- Needed: 800 a year, two for each glue robot.
- Job: close the end of the long cover over the table's drive, and tie that cover to the block beneath it.
- Datum: the cover's top face and centre line.
- The cover is a channel 116 mm wide with 15 mm skirts. Its end has M3 threads at x = ±53.5, 4.5 mm down.
- The block's face is flush with the cover's end. It has M4 threads at x = ±44, 19.5 mm down.
- A fixed deck lies 27 mm below the cover's top.
- A hand leaning on the cover near its end puts up to 150 N on this joint.
- Glue drips are wiped off with alcohol. The piece comes off whenever the drive is serviced.

All four threads lie in one plane, so a flat plate does the whole job with no bend. I laser-cut it from 1.52 mm stainless 430 and tumble it, which takes the burr off an edge that hands will touch. Bare stainless has no coating to chip when the screws are taken out for service.

The plate is 116 mm wide, like the cover, and 25 mm high. It hides the open end and stops 2 mm above the deck.

The upper holes are 3.6 mm for M3 and the lower ones 4.5 mm for M4. Their play takes up the difference between cover and block. If 150 N is shared by the two M3 screws, each bears on the plate with 75 / (3 x 1.52) = 16 MPa. At least 2.7 mm of metal remains outside each upper hole.

CAD program (CadQuery, mm):

```python
"""Y end cap."""

import cadquery as cq

CLEAR = {3: 3.4, 4: 4.5, 5: 5.5, 6: 6.6, 8: 9.0}
SHEET = 1.52
Y_COVER_HALF = 58
Y_COVER_TOP = 157
Y_PORT, Y_CAP_SCREW, Y_CAP_H = (53.5, 152.5), (44, 137.5), 25
BOTH = (-1, 1)

result = (
    cq.Workplane("XY")
    .center(0, -Y_CAP_H / 2)
    .rect(2 * Y_COVER_HALF, Y_CAP_H)
    .extrude(SHEET)
    .edges("|Z")
    .fillet(1)
    .faces(">Z")
    .workplane(origin=(0, 0, SHEET))
    .pushPoints([(i * Y_PORT[0], Y_PORT[1] - Y_COVER_TOP) for i in BOTH])
    .hole(3.6)
    .faces(">Z")
    .workplane(origin=(0, 0, SHEET))
    .pushPoints([(i * Y_CAP_SCREW[0], Y_CAP_SCREW[1] - Y_COVER_TOP) for i in BOTH])
    .hole(CLEAR[4])
)
```
